- Covers two stereo cameras in the front of an indoor robot, and hides them from guests.
- Datum: the middle of the front wall's lower edge. The wall leans back 7.6 degrees.
- The opening is a notch in that edge. Its right half has its corners at these points (sideways, up, in mm): 100, 0; 92, 37; 61, 37; 53, 57; 34, 38. The last four are rounded by 14, 4, 4.5 and 10 mm. The left half mirrors it.
- The camera fronts, 44 x 16 mm, are centred 58 mm to each side, 15 mm up and 12 mm behind the edge. They look 30 degrees across each other and 10 degrees up, over 90 x 70 degrees.
- A bumper below, when pressed, still leads the edge by 9.5 mm. The window must stay behind it.
- Wiped daily and knocked by bags; 2,000 a year.

Turned by 30 degrees, each camera's outer end comes 22 x sin 30° = 11 mm forward, to about 1 mm past the face of the leaning wall. A flat pane would hit it. So the pane bulges over the cameras, to 9 mm off the wall, which also lets them look up past the wall, and still stays behind the pressed bumper.

Polycarbonate takes knocks, and a smoked grade hides the cameras. Bare, it would scratch under the daily wiping and cloud their picture, so the outside gets a UV-cured hard coat, sprayed on after moulding. The inside is masked meanwhile, so that the glue meets bare polycarbonate. The pane is injection-moulded with a 2 mm wall that is even before the cameras, so that the bulge bends the picture little. A hollow set in by 2 mm both sideways and down would leave the bulge's two sloping ends 2.8 mm thick, and they might show sink marks. So it reaches 1.2 mm further out at each end, and they too are 2 mm thick. The bulge is highest near the bottom and runs out into the flat pane about 37 mm up.

The pane laps 2.5 mm over the opening's sides and top, where it is bonded from outside. Two 3 mm pegs at 97 mm to each side drop just inside the notch and place the pane when it is pushed up against the notch's sloping sides. The notch widens downward, so tape must hold the pane up while the glue sets. The edges have 1.5 degrees of draft.

The part in OpenSCAD (millimetres):

```openscad
/*
Camera window. One pane before both cameras, bonded on from outside; two pegs place it in the opening. Its outside is hard-coated, its inside bare for the glue.

x runs along the wall, y up it and z out of it. The origin lies on the wall's face, 1 mm below the brief's datum; FRONT_EDGE_Z and the heights in PANE count from the floor.
*/

$fn = 180;

FRONT_EDGE_Z = 135;
PANE = [[100, FRONT_EDGE_Z + 1, 0], [92, 173, 14], [61, 173, 4], [53, 193, 4.5], [34, 174, 10]];  // half of the cameras' opening, with its ear: x, z and corner radius
PANE_T = 2;
PANE_LAP = 2.5;  // the window laps over its edge,
PANE_PROUD = 9;  // and bulges so that the cameras look up past the wall
PANE_DRAFT = 1.5;
SIDES = [-1, 1];
eps = 0.01;


function way(angle) = [cos(angle), sin(angle)];

// The points of corner b between a and c, rounded by r, on an outline grown by grow.
function corner(a, b, c, r, grow) =
    let (
        d = b - a,
        e = c - b,
        turn = atan2(cross(d, e), d * e),
        normal = atan2(d.y, d.x) - 90,
        mitre = way(normal + turn / 2) / cos(turn / 2),
        bend = sign(turn) * r,
        steps = ceil(abs(turn) / 360 * $fn)
    )
    r == 0
        ? [b + grow * mitre]
        : [for (i = [0:steps]) b - bend * mitre + (bend + grow) * way(normal + turn * i / steps)];

// An outline through corners x, y, radius; grow moves its edges out, for corners that run counterclockwise.
function outline(corners, grow = 0) =
    let (n = len(corners), p = [for (c = corners) [c[0], c[1]]])
    [for (i = [0:n - 1]) each corner(p[(i + n - 1) % n], p[i], p[(i + 1) % n], corners[i][2], grow)];

// The corners of a right half and of that half's mirror image.
function symmetric(corners) = [
    for (c = corners) c,
    for (i = [len(corners) - 1:-1:0]) [-corners[i][0], corners[i][1], corners[i][2]]
];

// The cameras' opening, in x and z, grown by the lap on all sides but the bottom.
function pane_outline(grow) = outline(symmetric([
    [PANE[0][0], PANE[0][1] + PANE_LAP, 0],
    for (i = [1:len(PANE) - 1]) PANE[i]
]), grow);


// The lapping pane as a drafted block.
module pane_block(height) {
    low = pane_outline(PANE_LAP);
    high = pane_outline(PANE_LAP - height * tan(PANE_DRAFT));
    n = len(low);
    polyhedron(
        points = [
            for (p = low) [p.x, p.y, 0],
            for (p = high) [p.x, p.y, height]
        ],
        faces = [
            [for (i = [0:n - 1]) i],
            [for (i = [2 * n - 1:-1:n]) i],
            for (i = [0:n - 1]) let (j = (i + 1) % n) each [[i, n + i, n + j], [i, n + j, j]]
        ]
    );
}

// The bulge of the window, which runs out into the pane at its top; with wall, its hollow.
module pane_bulge(wall = 0) {
    top = PANE_PROUD - wall;
    intersection() {
        rotate([90, 0, 90])
            linear_extrude(200, center = true)
                polygon(outline([[2 + wall, -wall, 0], [2.3 + wall, top, 3 - wall], [13, top, 20 - wall], [45, -wall, 0]]));
        // the ends slope at 45 degrees: 0.4 of the wall sideways keeps them as thick as the rest
        rotate([90, 0, 0])
            linear_extrude(200, center = true)
                polygon(outline(symmetric([[91 - 0.4 * wall, -wall, 0], [82 - 0.4 * wall, top, 0]])));
    }
}

// A round boss down from z = 0, rooted in the pane; tip is its far diameter, for draft.
module peg(length, d, tip) {
    translate([0, 0, -length])
        cylinder(h = length, d1 = tip, d2 = d);
    translate([0, 0, -eps])
        cylinder(h = PANE_T / 2 + eps, d = d - eps);
}

module window() {
    difference() {
        intersection() {
            translate([0, 0.5 - FRONT_EDGE_Z, 0])
                pane_block(PANE_PROUD + 1);
            union() {
                pane_bulge();
                translate([-150, -50, -1])
                    cube([300, 150, PANE_T + 1]);
            }
        }
        pane_bulge(PANE_T);
    }
    for (side = SIDES)
        translate([side * 97, 6, 0])
            peg(3, 3, 2.8);
}

window();
```
